A suspension arm swings about 10° each way on two of these sleeves, which an M10 bolt clamps between aluminium bulkheads 100 mm apart. One sleeve stands against each bulkhead and the two meet end to end midway. From the bulkhead's face, a bronze bush with a 14 mm bore and a 26 mm flange begins at 3.4 mm and ends at 17.4 mm. The bulkhead's bolt hole is 10.5 mm. The bolt pulls with 17.5 kN, and the arm presses up to 2.3 kN sideways on the bush. Water and grit get in. Production takes 1,600 a year.

The clamp force decides the material. With a 10.2 mm bore for the bolt and a 13.95 mm outside for the bush, the wall has only 71 mm² and carries 17.5 kN at 246 MPa. At the chamfered end, where the sleeves meet, 58 mm² carries 300 MPa. Mild steel would yield, so it is turned from stainless 420, hardened and ground. The same hard, rustproof surface runs in the bronze, with 0.05 mm of nominal clearance.

A 26 mm flange, 3 mm thick, spreads the force on the soft aluminium to about 42 MPa. It also faces the bush's flange and locates the arm along the bolt, with about 0.3 mm of play at each end once clamped.

The sleeve is 49.9 mm long. A pair is thus 0.2 mm shorter than the gap, slips in freely, and is gripped once the bolt draws the bulkheads together.

The part in OpenSCAD (millimetres):

```openscad
// Long sleeve.

$fn = 96;

BAY = 50;
FORK_PLAY = 0.2;  // what two sleeves are shorter than their fork until the bolt is tight

length = BAY - FORK_PLAY / 2;

// corners (radius, z)
LONG_SLEEVE = [
    [5.1, 0], [12.7, 0], [13, 0.3], [13, 3], [7.5, 3], [6.975, 3.5],
    [6.975, length - 0.3], [6.675, length], [5.1, length]
];

// Revolves corners (radius, z) about z.
module turned(profile) {
    rotate_extrude() polygon(profile);
}

turned(LONG_SLEEVE);
```
